The camera head of a sewer crawler rolls endlessly on this shaft and must come off it whole for service.

Measure forward from the carrier's front face. Two 20 x 32 x 7 bearings sit at -2 to 5 and 16 to 23. Two lip seals for a 22 mm shaft fill 23.5 to 32.5, and their housing ends at 33. The drive gear, 20 mm bore with a 3 x 3 x 10 key, lies from -16 to -2 and must be held there.

Inside, a slip ring of 12.4 mm reaches forward to 4 and its 6 mm rotor to 16. A 15 mm socket, 12 long, has its mouth at 38 and a gas passage through its middle. The head's spigot, 26 mm, enters from 49 to 38, and an 18 x 1.5 O-ring in its end seals on the floor there. It has three dimples, drilled 3 mm wide, at 30, 150 and 270 degrees. They lie at 44.3 when it is home, and by them it is to be drawn in. Dry gas must pass from carrier to head.

A hand may press with 150 N at 124. Drive torque is 1.3 N m, speed 5 rpm, outside is sewage. Make 150 a year.

A hand at 124 mm bends the shaft by 150 N x 0.104 m = 16 N m near the front bearing. There it is 20 mm outside and 15 inside, and sees 29 MPa. Stainless 304 is ample and stands the sewage. At 5 rpm the seals can run on a ground 22 mm track that isn't hardened, though it will wear sooner than a hard one.

It is turned from bar in steps that grow toward the front: 20 mm for gear and bearings, 22 for the seals, 40 for the neck. A circlip groove at the rear holds the gear.

The neck is bored to 26 mm for the spigot, which leaves a 7 mm wall for three M4 cone-point screws. They sit at 44, 0.3 mm behind the dimples, so they draw the head home, and free it again. The neck ends at 48.7, so 0.3 mm stays open and the spigot seats on its floor, where its O-ring keeps the sewage out.

Behind the socket a web 12 mm thick takes the slip ring's rotor in a 6 mm bore. That is a free fit and doesn't grip, so the rotor must be set in with silicone. As the rotor fills the bore, a 2 mm hole beside it lets the gas through. The socket must be set in with silicone too: its 15 mm bore is as free, and runs on 8 mm behind it, with no shoulder to take the push of the head's plug.

CAD program (CadQuery, mm):

```python
"""Spindle. Its neck takes the camera head's spigot and plug: three cone-point screws draw the head home, and free it."""

import cadquery as cq

FIT = 0.04
SLIDE = 0.02  # one ring of each bearing slides, so that no press goes through its balls
COLLAR_L = 33
NECK_D = 40
NECK_END = 49
ROLL_BEARING_Z = (16, 23)
ROLL_TRACK_D = 22
NECK_BORE = 26
NECK_FLOOR = 38
NECK_SCREW_Z = 44
HEAD_PLUG_D = 15
ROLL_GEAR_Y = (11, 16)

COLLAR_SINK = 2
ROLL_CLIP, SPINDLE_BORES, SPINDLE_WEB = -ROLL_GEAR_Y[1], (13, 6, HEAD_PLUG_D, NECK_BORE), (6, 18)
NECK_SCREWS = (30, 150, 270)
SPINDLE_KEY = (-14, -4)

EDGE = 0.4  # lead-in chamfer
LOW, TOP = ROLL_CLIP - 2.7, NECK_END - 0.3
SHAFT_R, SEAT_R, TRACK_R, NECK_R = (20 - FIT) / 2, (20 - SLIDE) / 2, ROLL_TRACK_D / 2, NECK_D / 2
TRACK_EDGE = (TRACK_R - SEAT_R) / 3  # the bearing shoulder is too low for a full chamfer
TAIL_R, WEB_R, PLUG_R, BORE_R = (d / 2 for d in SPINDLE_BORES)

# The turned profile (r, z): up the outside, then down the bores
SPINDLE = [
    (SHAFT_R - EDGE, LOW), (SHAFT_R, LOW + EDGE),
    (SHAFT_R, ROLL_CLIP - 1.3), (9.5, ROLL_CLIP - 1.3),
    (9.5, ROLL_CLIP), (SHAFT_R, ROLL_CLIP),
    (SHAFT_R, -COLLAR_SINK - 0.5), (SEAT_R, -COLLAR_SINK - 0.5),
    (SEAT_R, ROLL_BEARING_Z[1]),
    (TRACK_R - TRACK_EDGE, ROLL_BEARING_Z[1]), (TRACK_R, ROLL_BEARING_Z[1] + TRACK_EDGE),
    (TRACK_R, COLLAR_L + 0.5),
    (NECK_R - EDGE, COLLAR_L + 0.5), (NECK_R, COLLAR_L + 0.5 + EDGE),
    (NECK_R, TOP - EDGE), (NECK_R - EDGE, TOP),
    (BORE_R + EDGE, TOP), (BORE_R, TOP - EDGE),
    (BORE_R, NECK_FLOOR),
    (PLUG_R + EDGE, NECK_FLOOR), (PLUG_R, NECK_FLOOR - EDGE),
    (PLUG_R, SPINDLE_WEB[1]),
    (WEB_R + EDGE, SPINDLE_WEB[1]), (WEB_R, SPINDLE_WEB[1] - EDGE),
    (WEB_R, SPINDLE_WEB[0] + EDGE), (WEB_R + EDGE, SPINDLE_WEB[0]),
    (TAIL_R, SPINDLE_WEB[0]),
    (TAIL_R, LOW + EDGE), (TAIL_R + EDGE, LOW),
]

spindle = cq.Workplane("XZ").polyline(SPINDLE).close().revolve(360, (0, 0, 0), (0, 1, 0))

# A closed key seat on the +X side, 3 wide and 1.8 deep
key_seat = (
    cq.Workplane("YZ", origin=(10 - 1.8, 0, sum(SPINDLE_KEY) / 2))
    .slot2D(SPINDLE_KEY[1] - SPINDLE_KEY[0], 3, 90)
    .extrude(1.8 + 1)
)
spindle = spindle.cut(key_seat)

# M4 neck screws
screw = cq.Workplane("YZ", origin=(BORE_R - 0.2, 0, NECK_SCREW_Z)).circle(4 / 2).extrude(NECK_R - BORE_R + 1)
for a in NECK_SCREWS:
    spindle = spindle.cut(screw.rotate((0, 0, 0), (0, 0, 1), a))

# lets the carrier's fill gas into the camera head
vent = cq.Workplane("XY", origin=(-4.8, 0, SPINDLE_WEB[0])).circle(2 / 2).extrude(SPINDLE_WEB[1] - SPINDLE_WEB[0])
spindle = spindle.cut(vent)

result = spindle
```
